This part closes the top of a cabinet door, carries its upper pivot and presses on the seal above the opening. The datum is the middle of the door's rear edge. The 1.5 mm steel skin is 475 mm wide there, runs 14 mm forward, then slants in to a front 330 mm wide at 57 mm. The pivot is an M4 shoulder screw from above, 8 mm forward and 231 mm to one side; its shoulder, Ø5.5 × 3 mm, passes the 1.5 mm lid and a 1.2 mm washer. A foam strip, 12 mm deep, has its face 26 mm behind the datum and is to be squeezed to 8 mm. The opening's side lips end 220 mm from the middle, and 2.7 mm lie between the skin's top edge and the cabinet's lid. Door and fittings weigh up to 5 kg on two pivots 290 mm apart. Yearly need: 1,000.

One flat plate can do all three jobs. It is laser cut from 1.5 mm DC01, like the skin to which it is welded, and leaves 1.2 mm under the lid.

The front follows the skin's outside. At the rear a tongue reaches 30 mm into the opening, 4 mm past the foam's free face, so the strip is squeezed from 12 to 8 mm. The tongue is 435.5 mm wide and clears each side lip by more than 2 mm.

The pivots' sideways pull is small: 49 N × 0.23 m / 0.29 m = 39 N. But 1.5 mm of sheet gives an M4 screw only two turns of thread, so the Ø5.4 hole takes a pressed-in clinch nut. The nut has a 1.4 mm shank. A 0.9 mm shank would leave the top 0.6 mm of the hole empty, and the screw's Ø5.5 shoulder would stand on a rim only 0.05 mm wide. Tightened, it would sink in, use up the 3 − 1.5 − 1.2 = 0.3 mm of play under its head and clamp the door. On the 1.4 mm shank the shoulder stops at most 0.1 mm down, which leaves 0.2 mm of play. The tongue's free corners have a 3 mm radius, so that they don't dig into the foam or a hand when the door is open. That doesn't dull the laser-cut edges: all open edges must be brushed to a break of 0.3 mm after welding; the model still has them sharp.

The model, in build123d:

```python
"""Door end."""

from build123d import *

SHEET = 1.5
BOX_WIDTH = 475
BOX_LIP = 16
DOOR_EDGE = 14
DOOR_DEPTH = 57
DOOR_FACE = 330
DOOR_TONGUE = 30
DOOR_PIVOT = (-8, -231)
CLINCH = {4: (5.4, 1.4, 7.9, 2), 6: (8.7, 0.9, 11, 4)}  # clinch nuts: hole, shank, diameter, height; the M4 shank stops the pivot screw's shoulder


def section(points, plane=Plane.XZ):
    """A closed outline; a third number at a corner is its radius."""
    with BuildSketch(plane) as sketch:
        with BuildLine():
            Polyline(*[p[:2] for p in points], close=True)
        make_face()
        for p in points:
            if len(p) > 2:
                fillet(sketch.vertices().sort_by_distance((p[0], p[1], 0))[0], p[2])
    return sketch.sketch


BOX_SIDE = (BOX_WIDTH - SHEET) / 2
TONGUE_SIDE = BOX_SIDE - BOX_LIP - 3

side = [(DOOR_TONGUE, TONGUE_SIDE, 3), (0, TONGUE_SIDE, 1), (0, BOX_WIDTH / 2), (-DOOR_EDGE - 0.4, BOX_WIDTH / 2, 3), (-DOOR_DEPTH, DOOR_FACE / 2 + 0.2, 3)]
with BuildPart() as part:
    extrude(section(side + [(p[0], -p[1], *p[2:]) for p in reversed(side)], Plane.XY), SHEET, dir=(0, 0, 1))
    with Locations(DOOR_PIVOT):
        Hole(CLINCH[4][0] / 2)

result = part.part
```
